This upright forms one corner of a guarded robot cell. It starts 80 mm above the floor, and with a 4 mm bought end cap it reaches 2250 mm.

The frame uses 8 mm slots on a 40 mm grid. Rails arrive at right angles on two faces. Each brings M8 button-head screws started in its ends, whose heads slide into the post and are then tightened with a 5 mm key. Measured from the post's lower end, the screws lie at 20, 60, 715, 755, 795 and 2150 mm.

A leg 80 mm wide and 775 mm high is bolted flat against one broad face, the one on which rails arrive. On that face only the screws at 795 and 2150 mm enter the post. At the four lower heights the rails end at the leg and their screw heads lie in its far slots, so their key must pass through post and leg. The M16 spindle of a levelling foot rises in the joint between them, centred on the width, up to 29 mm above the lower end. A plate under both is held by two M8 screws in the post, 40 mm apart on its middle line.

Post and leg together carry up to 2.4 kN. We build 200 cells a year, with four posts each.

Rails must hang on the post from two sides without brackets, so the section itself has to be the joint. It is an extruded 6063 profile of 80 x 40 mm, sawn to 2250 - 80 - 4 = 2166 mm.

Six T-slots, two on each broad face and one on each narrow one, take the screw heads from the end. The mouths are 8.2 mm wide, between lips 4.5 mm thick.

Once a head is in its slot, nothing can reach it from the front. Key holes of 7 mm therefore cross the post in both directions at all six heights, and the 5 mm key comes in from the far side. At the four lower heights, the holes through the broad faces lead it on into the leg.

Both 6.8 mm cores are tapped M8, 20 mm deep, at the lower end for the foot's plate. At the top they stay plain for the cap's pegs.

The spindle needs half its room here: a pocket 17 mm wide, 8.5 mm deep and 34 mm high in the face toward the leg. That leaves 0.5 mm round the thread and 5 mm above it.

The model, in CadQuery:

```python
"""Corner post. An 80 x 40 profile along z, with its lower end at z = 0 and the leg on its -y side. Its cores are tapped M8 at the lower end; key holes reach the screws of the rails that meet the post or the leg."""

import cadquery as cq

HEIGHT = 2250
FLOOR_GAP = 80
GRID, SLOT, LIP, SLOT_DEPTH, CORE = 40, 8.2, 4.5, 12.25, 6.8
HALF = GRID / 2
BEARER_TOP = 855
SILL_TOP = BEARER_TOP + GRID
BOTTOM_TOP = FLOOR_GAP + 2 * GRID
BEARER_LOW = BEARER_TOP - 2 * GRID
SPINDLE_ROOM = (17, 34)


def slot_cutter(length):
    """A T-slot that opens toward +x at the origin."""
    half = [(1, SLOT / 2), (-LIP, SLOT / 2), (-LIP, 10), (-8, 10), (-SLOT_DEPTH, 5.75)]
    return cq.Workplane("XY").polyline(half + [(u, -v) for u, v in half[::-1]]).close().extrude(length)


def cores(cells):
    return [(k - (cells - 1) / 2) * GRID for k in range(cells)]


RAIL_CORES = [z - FLOOR_GAP for z in (FLOOR_GAP + HALF, BOTTOM_TOP - HALF, BEARER_LOW + HALF, BEARER_TOP - HALF, SILL_TOP - HALF, HEIGHT - HALF)]
cells = 2
length = HEIGHT - FLOOR_GAP - 4

profile = (
    cq.Workplane("XY")
    .box(cells * GRID, GRID, length, centered=(True, True, False))
    .edges("|Z")
    .fillet(4)
)

mouths = [(x, side * HALF, 90 * side) for x in cores(cells) for side in (-1, 1)]
mouths += [(side * cells * HALF, 0, 90 - 90 * side) for side in (-1, 1)]
slot = slot_cutter(length)
for x, y, angle in mouths:
    profile = profile.cut(slot.rotate((0, 0, 0), (0, 0, 1), angle).translate((x, y, 0)))

hollows = (
    cq.Workplane("XY")
    .pushPoints([(x, 0) for x in cores(cells)])
    .circle(CORE / 2)
    .extrude(length)
)
corner_hollows = (
    cq.Workplane("XY")
    .rarray(cells * GRID - 10, GRID - 10, 2, 2)
    .rect(6, 6)
    .extrude(length)
)
middle_hollow = (
    cq.Workplane("XY")
    .polyline([(8, -17.5), (8, -11), (12.5, -6.5), (12.5, 6.5), (8, 11), (8, 17.5), (-8, 17.5), (-8, 11), (-12.5, 6.5), (-12.5, -6.5), (-8, -11), (-8, -17.5)])
    .close()
    .extrude(length)
)
profile = profile.cut(hollows).cut(corner_hollows).cut(middle_hollow)

tapped = cq.Workplane("XY").pushPoints([(x, 0) for x in cores(cells)]).circle(8 / 2).extrude(20)
through_x = (
    cq.Workplane("YZ")
    .pushPoints([(0, z) for z in RAIL_CORES])
    .circle(7 / 2)
    .extrude(cells * HALF, both=True)
)
through_y = (
    cq.Workplane("XZ")
    .pushPoints([(x, z) for z in RAIL_CORES for x in cores(cells)])
    .circle(7 / 2)
    .extrude(HALF, both=True)
)
spindle = (
    cq.Workplane("XZ", origin=(0, -HALF, 0))
    .rect(SPINDLE_ROOM[0], 2 * SPINDLE_ROOM[1])
    .extrude(-SPINDLE_ROOM[0] / 2)
    .edges("|Y")
    .fillet(4.5)
)

result = profile.cut(tapped).cut(through_x).cut(through_y).cut(spindle)
```
